Under a small quadcopter a battery is strapped against a flat plate studded with screw heads. This piece lies between them, stops the pack sliding and keeps the heads out of it.

From the plate's middle, x forward:
- Screw heads 5.7 mm across stand 1.65 mm proud at (±24.5, ±14) and 1.15 mm at (±20.5, 0). They must come out with this piece in place.
- Strap slots, 23.6 mm long in x and 3.8 mm wide, at y = ±11, stay open.
- So do 4.5 mm access holes at (±10, ±10).
- The plate is 51 mm long on its centre line and 30 mm wide at its middle.
- A tight strap, or a landing on the pack, may squeeze the piece to half its height.
- Wet grass and sun.
- 300 a year, fitted by hand without tools.

Squeezed to half, the pad must still be higher than a 1.65 mm head. At 4 mm it keeps 2 mm, so 0.35 mm remains.

EPDM rubber grips the pack and stands water and sunlight. Cut from adhesive-backed sheet, it needs no die to make and no tool to fit.

The outline is 50 × 26 mm, which stays inside the plate's edges. For the middle 30 mm it narrows to 12 mm, which leaves the strap slots and access holes open. Four lobes then reach out between the screw heads, so the pack is carried near its corners and doesn't rock. Each head has a relief 7 mm wide, 0.65 mm clear all round; on the centre line the reliefs run out through the ends as notches. Outside corners are rounded to 1 mm, since sharp ones peel first.

The model, in build123d:

```python
"""Battery pad."""

from build123d import *

STANDOFF_X, STANDOFF_Y = 24.5, 14
ROOT_SCREW_X = 20.5  # on the centre line
PAD_T = 4  # squeezed to half, it still keeps the battery off the screw heads
PAD_L, PAD_W, PAD_R = 50, 26, 1
PAD_WAIST_L, PAD_WAIST_W = 30, 12
HEAD_RELIEF = 7  # round each screw head, so that an arm is changed with the pad on
STANDOFFS = [(sx * STANDOFF_X, sy * STANDOFF_Y) for sx in (1, -1) for sy in (1, -1)]

with BuildPart() as pad:
    with BuildSketch() as outline:
        Rectangle(PAD_L, PAD_W)
        with Locations((0, PAD_W / 2), (0, -PAD_W / 2)):
            Rectangle(PAD_WAIST_L, PAD_W - PAD_WAIST_W, mode=Mode.SUBTRACT)
        with Locations(*STANDOFFS):
            Circle(HEAD_RELIEF / 2, mode=Mode.SUBTRACT)
        with Locations((PAD_L / 2, 0), (-PAD_L / 2, 0)):
            SlotCenterToCenter(PAD_L - 2 * ROOT_SCREW_X, HEAD_RELIEF, mode=Mode.SUBTRACT)
        # Every corner is rounded; the notches for the root screws are round already
        fillet([v for v in outline.vertices() if abs(v.Y) > HEAD_RELIEF / 2 + PAD_R or abs(v.X) > ROOT_SCREW_X + PAD_R], PAD_R)
    extrude(amount=PAD_T)

result = pad.part
```
